A transfer switch has a mode slider on its front panel, moved 20 mm to the right by a finger. This part holds and guides it from behind. Positions are right and up from the slider's lower screw, at the left end of travel; depths are behind the panel's rear face.

- Slider bosses: 6 mm, at (0, 0) and (0, 34), ending 3.2 deep, for 2.9 mm screws.
- Panel rails: facing edges at heights -25.65 and 59.45.
- Two 5.2 mm lock pins at (18.6, -20.8) and (18.6, 54.6) slide 15 mm forward and need guidance. Round each pin an 8 mm spring bears on the guide's rear end, 14.2 deep; there a 6.5 mm collar also stops the pin after its 15 mm.
- An M5 x 12 ball plunger at (8, 17) bears on the panel.
- At the left end of travel, a microswitch lever must be held pushed to the left as far as -7, at height 24; 10 mm further on it must be free. It lies 8 to 11.5 deep.
- The last 10 mm of travel must be blocked unless a 9 mm notch stands at height 36, 21 deep. The notched plate lies at -8.6 to -6.1. Its notch slopes up toward the rear, at 51° to the depth direction; the corners of its mouth are at height 38.1, 14 deep, and at height 32.4, 21 deep.
- 3,000 a year, indoors, flame-retardant.

Six jobs at fixed places suit one injection moulding in PC-ABS V0. A 3 mm plate runs 0.2 mm behind the panel. Cups round the two bosses let the screws clamp on the boss ends, so tightening can't jam the slider.

Two runners 60 mm long slide between the rails. With 0.3 mm total play, they limit tilt to 0.3 / 60, about 0.3°. The lock pins run in sleeves 14 mm long, moulded undersize and drilled to 5.4 mm, because draft would leave them loose at one end. The ball plunger's boss is tapped in the same jig.

The blocking finger is 2.5 mm thick. It passes the 9 mm notch, but since that slopes, with only 0.7 mm to spare above and 1.8 mm below; play at the rails can take 0.15 mm of either. It stands 17.8 mm off the plate and would bend sideways when pushed against the notched plate, so a web braces it against the upper screw's boss. A small pad presses the microswitch.

The part in CadQuery (millimetres):

```python
"""Slider keeper. Holds and guides the slider from behind; its finger passes the notched plate only through the notch.

x runs right and z up, with the slider's lower screw at x = 120, z = 100.
Depths d run forward here (y = -d), with the panel's rear face at d = 171.5.
"""

import cadquery as cq

DRAFT = 0.6  # degrees, on all mouldings
WALL = 2.5
ROOT_R = 0.7
PLAY = 0.2
SCREW_CLEAR = 3.2
GUIDE_BOSSES, GUIDE_DIA = [(120, 100), (120, 134)], 6
LOCK_PINS = [(138.6, 79.2), (138.6, 154.6)]
LOCK_FOOT = 5.2
KEEPER_X, KEEPER_D = (113, 140), (168.3, 171.3)
RUNNER_X, RUNNER_Z, RUNNER_W, RUNNER_T = (93, 153), (74.5, 159.3), 7.5, 2.3  # the keeper's two greased runners, between the panel's rails
LOCK_SLEEVE, LOCK_SLEEVE_D = 9, 157.3  # they guide the lock pins over 14
FINGER_X, FINGER_Z, FINGER_D, FINGER_WEB = (92.5, 100.5), (135, 137.5), 150.5, 8
DETENT, DETENT_BOSS = (128, 117), 7
MODE_SWITCH_D = 165
MODE_PAD_Z = (119, 129)


def inset(ends, by):
    return ends[0] + by, ends[1] - by


def front(d):
    """The XZ workplane at depth d."""
    return cq.Workplane("XZ").workplane(offset=d)


def rect(u, v, start, end, r=0, draft=0):
    """A block between the ends u and v, with corners of radius r. With draft it narrows toward the end."""
    block = (
        front(start)
        .center(sum(u) / 2, sum(v) / 2)
        .rect(abs(u[1] - u[0]), abs(v[1] - v[0]))
        .extrude(end - start, taper=draft)
    )
    return block.edges("|Y").fillet(r) if r else block


def discs(dia, centres, start, end, draft=0):
    return front(start).pushPoints(centres).circle(dia / 2).extrude(end - start, taper=draft)


def keeper_finger():
    """The finger, and the web that braces it against the upper screw's boss."""
    back, (start, end), boss = KEEPER_D[0], FINGER_X, GUIDE_BOSSES[1][0] - GUIDE_DIA / 2
    root = (end, FINGER_WEB - back)
    relief = (
        cq.Workplane("XY", origin=(0, 0, FINGER_Z[0]))
        .polyline([(end - PLAY, -FINGER_D), root, (boss, WALL - 0.5 - back), (boss, -FINGER_D)])
        .close()
        .extrude(FINGER_Z[1] - FINGER_Z[0])
        .edges("|Z")
        .edges(cq.selectors.NearestToPointSelector((*root, sum(FINGER_Z) / 2)))
        .fillet(ROOT_R)
    )
    return rect((start, boss), FINGER_Z, back, FINGER_D, draft=DRAFT).cut(relief)


back, face = KEEPER_D
keeper = (
    rect(KEEPER_X, (LOCK_PINS[0][1] - 3, LOCK_PINS[1][1] + 3), face, back, r=2)
    .union(discs(LOCK_SLEEVE, LOCK_PINS, face, back))
    .union(rect((FINGER_X[0] - 0.5, KEEPER_X[0] + 3), inset(FINGER_Z, -6), face, back, r=1))
)
for z, s in zip(RUNNER_Z, (1, -1)):
    keeper = keeper.union(rect(RUNNER_X, (z, z + s * RUNNER_W), face, face - RUNNER_T, r=1))

keeper = (
    keeper
    .union(discs(LOCK_SLEEVE, LOCK_PINS, back, LOCK_SLEEVE_D, draft=DRAFT))
    .union(keeper_finger())
    .union(rect((KEEPER_X[0], KEEPER_X[0] + 2.5), MODE_PAD_Z, back, MODE_SWITCH_D - 5.5, draft=DRAFT))  # presses the mode switch
    .union(discs(9.5, [DETENT], back, back - DETENT_BOSS, draft=DRAFT))
    .cut(discs(GUIDE_DIA + 0.1, GUIDE_BOSSES, face, back))
    .cut(discs(LOCK_FOOT + PLAY, LOCK_PINS, face, LOCK_SLEEVE_D))
    .cut(discs(5, [DETENT], face, LOCK_SLEEVE_D))
    .union(discs(10, GUIDE_BOSSES, back, back - WALL).cut(discs(SCREW_CLEAR, GUIDE_BOSSES, back, back - WALL)))
)

result = keeper
```
